Inside each end of a fan filter unit's housing, air runs down the end wall and must be turned back over the filter; the same piece ties the ends of two fan bearers to the housing, so that the fan can't sway. Measure inward from the end wall's outer face, across from the centre line and up from the foot: the end wall is 1 mm thick, with rivets at 0 and ±230 across, 24 up; the side walls' inner faces are at ±286.5, with rivets 40 and 100 in, 24 up. The bearers' undersides lie 48 up, their ends are 90 in, and each takes a rivet 100 in, ±254 across. All these rivets are 3.2 mm. The end wall's side flanges and their sealant reach 22 in, and clamp nuts on that wall reach 11.2 up. The fan weighs about 7 kg, carried mostly by the side walls; 4,000 pieces are needed a year.

A shelf at 48 mm does both jobs: it stops the air at the end wall and gives the bearers a seat. It reaches 110 mm in, so each bearer laps it by 20 mm with the rivet in the middle of the lap.

The load is small, so 1 mm 5052 is enough, at about a third of steel's weight. It is lasered and folded, with a 34 mm flange down the end wall and one down each side. The flanges stop 14 mm above the foot, clear of the clamp nuts.

The side flanges start 22 mm in, past the end wall's own flanges and their sealant. They stand 0.2 mm off each side wall, so the piece slides in before it is riveted. Three rivets at the end and two in each side hold it on three walls, which makes the shelf a stiff tie against sway.

The part in OpenSCAD (millimetres):

```openscad
// Deflector. A ledge that turns the air from the end wall back over the filter.
// X runs inward from the end wall's outer face; Z = 0 is the shelf's top, 48 mm above the foot.

$fn = 96;

T = 1;
RELIEF = 2.5;
NEST = 0.2;
RIVET_HOLE = 3.4;
LENGTH = 1175;
WIDTH = 575;
FLANGE = 20;
INSIDE = WIDTH / 2 - T;
NESTED = INSIDE - NEST;
LEDGE_W = 110;
LEDGE_H = 34;
LEDGE_Z = 48;
LEDGE_RIVET_Z = 24;
LEDGE_XS = [40, 100];
LEDGE_YS = [-230, 0, 230];
BEAD = 2;
BEARER_L = LENGTH - 2 * (LEDGE_W - FLANGE);
LAP_X = (BEARER_L - FLANGE) / 2;
SCREW_Y = 254;
RADIUS = 2 * T;  // outside of the bends

start = FLANGE + BEAD;

// Points of an arc about c, from angle a to angle b.
function arc(c, r, a, b, n = $fn / 4) =
    [for (i = [0:n]) let (w = a + (b - a) * i / n) c + r * [cos(w), sin(w)]];

// Section of the ledge and its flange down the end wall, with a square bend.
module folded() {
    c = [T + RADIUS, -RADIUS];
    polygon(concat(
        [[LEDGE_W, 0]],
        arc(c, RADIUS, 90, 180),
        [[T, -LEDGE_H], [2 * T, -LEDGE_H]],
        arc(c, RADIUS - T, 180, 90),
        [[LEDGE_W, -T]]
    ));
}

// Section of a U that is symmetric about the y axis.
module channel(half, edge) {
    right = [half - RADIUS, -RADIUS];
    left = [-half + RADIUS, -RADIUS];
    polygon(concat(
        [[half, edge]],
        arc(right, RADIUS, 0, 90),
        arc(left, RADIUS, 90, 180),
        [[-half, edge], [-half + T, edge]],
        arc(left, RADIUS - T, 180, 90),
        arc(right, RADIUS - T, 90, 0),
        [[half - T, edge]]
    ));
}

// Holes square to the XY plane, through every wall.
module holes(points, d = RIVET_HOLE) {
    for (p = points)
        translate(p) cylinder(d = d, h = LENGTH, center = true);
}

difference() {
    union() {
        rotate([90, 0, 0])
            linear_extrude(height = 2 * (NESTED - RELIEF), center = true)
                folded();
        translate([start, 0, 0])
            rotate([90, 0, 90])
                linear_extrude(height = LEDGE_W - start)
                    channel(NESTED, -LEDGE_H);
    }
    holes([for (s = [-1, 1]) [LENGTH / 2 - LAP_X, s * SCREW_Y, 0]]);
    rotate([90, 0, 0])
        holes([for (x = LEDGE_XS) [x, LEDGE_RIVET_Z - LEDGE_Z, 0]]);
    rotate([90, 0, 90])
        holes([for (y = LEDGE_YS) [y, LEDGE_RIVET_Z - LEDGE_Z, 0]]);
}
```
